- Grips a frameless glass door at its hinge corner and holds its pivot pin. One at the top and one, turned over, at the bottom: 1,000 a year.
- Datum: pivot axis, and the bush's flange face that the shoe turns on.
- Pin: 6 x 18 mm steel dowel, 11.5 mm of it in the bush. The post's face is 14.5 mm from the axis, and the door's stop stands 2 mm out from it.
- The 5 mm glass, centred on the axis, sits in a rubber U 7 mm wide, 45 mm long and 16.5 mm high. A 1.5 mm steel plate lies on its inner side and must be pressed against it from inside the cabinet.
- Fully open, the outer face, 7.5 mm from the axis, lands flat on a stop 11.6 to 14.7 mm along from it.
- Loads: 90 N door weight. At the stop, with the open door pushed at mid-height, 810 N across the pin, centred up to 4 mm beyond the flange-side face.
- Seen by customers; bright finish.

A thousand small blocks a year don't need a casting die. The shoe is milled from brass C360 bar in two set-ups, tapped and chromed.

It is a U, 45 x 18.5 mm and 23 mm high. The slot is 9.5 mm wide: 7 for the rubber, 1.5 for the plate and 1 to slip them in. Two M4 set screws through the 5 mm inner wall push the plate, so none shows outside. The outer wall is 4 mm.

The floor is 6.5 mm thick, exactly what the dowel has left. At the stop the seat's edge sees 810 / (6 x 6.5) + 6 x 810 x 7.25 / (6 x 6.5²) = 160 MPa, under the yield of drawn bar.

Turning the shoe over would put a single pin hole at the wrong end, so there are two seats, 24 mm apart, and one shape serves both places. The hinge end stops 10.5 mm from the axis, 4 mm short of the post and 2 mm short of the stop. The upright corners are rounded by 3 mm: the outer one then swings at 11.7 mm and clears the stop, where a sharp one would reach 12.9 mm and strike it.

The model, in OpenSCAD:

```openscad
/* Shoe. Two pin seats, so that one shoe serves at top and bottom. The origin is midway between them, 12 mm from the pivot axis, on the flange-side face. */

$fn = 96;

M4 = 4;
DOOR_T = 5;
SHOE_L = 45;
SHOE_H = 23;
SHOE_R = 3;
SHOE_FLOOR = 6.5;
SHOE_SLOT = 9.5;
SHOE_FRONT = 7.5;
SHOE_BACK = 11;
LINER = 1;
PIVOT_PITCH = 24;
GRUB_PITCH = 22;
GRUB_Z = 15;
PIVOT_SEAT = 5.98;
LINER_W = DOOR_T + 2 * LINER;
eps = 0.01;

module body() {
    linear_extrude(SHOE_H)
        offset(r = SHOE_R)
            offset(delta = -SHOE_R)
                translate([-SHOE_L / 2, -SHOE_FRONT])
                    square([SHOE_L, SHOE_FRONT + SHOE_BACK]);
}

module slot() {
    translate([-SHOE_L / 2 - eps, -LINER_W / 2, SHOE_FLOOR])
        cube([SHOE_L + 2 * eps, SHOE_SLOT, SHOE_H]);
}

module pivots() {
    for (x = [-1, 1] * PIVOT_PITCH / 2)
        translate([x, 0, -eps])
            cylinder(h = SHOE_H + 2 * eps, d = PIVOT_SEAT);
}

module grubs() {
    for (x = [-1, 1] * GRUB_PITCH / 2)
        translate([x, SHOE_BACK + eps, GRUB_Z])
            rotate([90, 0, 0])
                cylinder(h = SHOE_BACK + eps, d = M4);
}

difference() {
    body();
    slot();
    pivots();
    grubs();
}
```
